The battery of a pool robot lies left of the middle, so the machine would hang to that side in water. This piece offsets most of that by lifting on the left.

All sizes in mm; x right from the middle plane, y forward, z up from the floor.

- Give a righting moment of at least 240 N mm about the middle plane.
- Stand between two posts at x = -123, y = -55 and y = 92. They are 18.8 across at z = 50 and taper upward by 1° a side. Stay there without fasteners.
- Outer limit: screw heads that reach in to x = -133.
- Inner limit: a wall at x = -109.2.
- Ahead of y = 44, a flange with screw bosses comes down to z = 114 and reaches out to x = -119.
- A cable passes above z = 152.
- It is put in from above, before the flanged unit.
- Chlorinated water, 5 m deep.
- 60,000 a year.

The gap is narrow but tall, so the block takes nearly all its width: x from -132.5 to -110.2, and z from 50 to 150. Closed-cell foam at 60 kg/m³, expanded in a shut mould, gives about 251 cm³. Its lift is 0.251 × 0.94 × 9.81 = 2.3 N at 121 mm from the middle, or some 280 N mm.

Each end has a round hollow for its post, about 0.8 mm smaller in diameter than the post at the same height. The foam is wedged in and needs no screw. The hollows taper with the posts, so it slides down easily and tightens at the end.

The front upper corner is cut away above z = 109 and ahead of y = 44. That leaves 5 mm under the flange's screw bosses. The side faces have 0.6° of draft.

The part in CadQuery (millimetres):

```python
"""Side float. Wedged between the two left posts, it carries the battery's side. With the floats the robot weighs about 4 N in water."""

import math
import cadquery as cq

TUB_Z = 14
TUB_WALL = 3.5
DRAFT = 1
POSTS, POST_Z = [(-123, y) for y in (-55, 92)], 150  # shell to tub
SIDE_FLOAT_X, SIDE_FLOAT_Z = (-132.5, -110.2), (50, POST_Z)

(rear, front), (low, high) = (y for _, y in POSTS), SIDE_FLOAT_Z
left, right = SIDE_FLOAT_X

profile = cq.Sketch().rect(right - left, front - rear - 6).vertices().fillet(3)
foam = (
    cq.Workplane("XY", origin=((left + right) / 2, (rear + front) / 2, low))
    .placeSketch(profile)
    .extrude(high - low, taper=0.6)
)

# under the flange of the motor unit
step_top = high + 1
flange = (
    cq.Workplane("YZ", origin=(-150, 0, 0))
    .polyline([
        (44, 109),
        (120, 109),
        (120, step_top),
        (44 - (step_top - 109) * math.tan(math.radians(DRAFT)), step_top),
    ])
    .close()
    .extrude(50)
)
foam = foam.cut(flange)

post_start = TUB_Z + TUB_WALL - 1
for x, y in POSTS:
    post = (
        cq.Workplane("XY", origin=(x, y, post_start))
        .circle(19.2 / 2)
        .extrude(high + 1 - post_start, taper=DRAFT)
    )
    foam = foam.cut(post)

result = foam
```
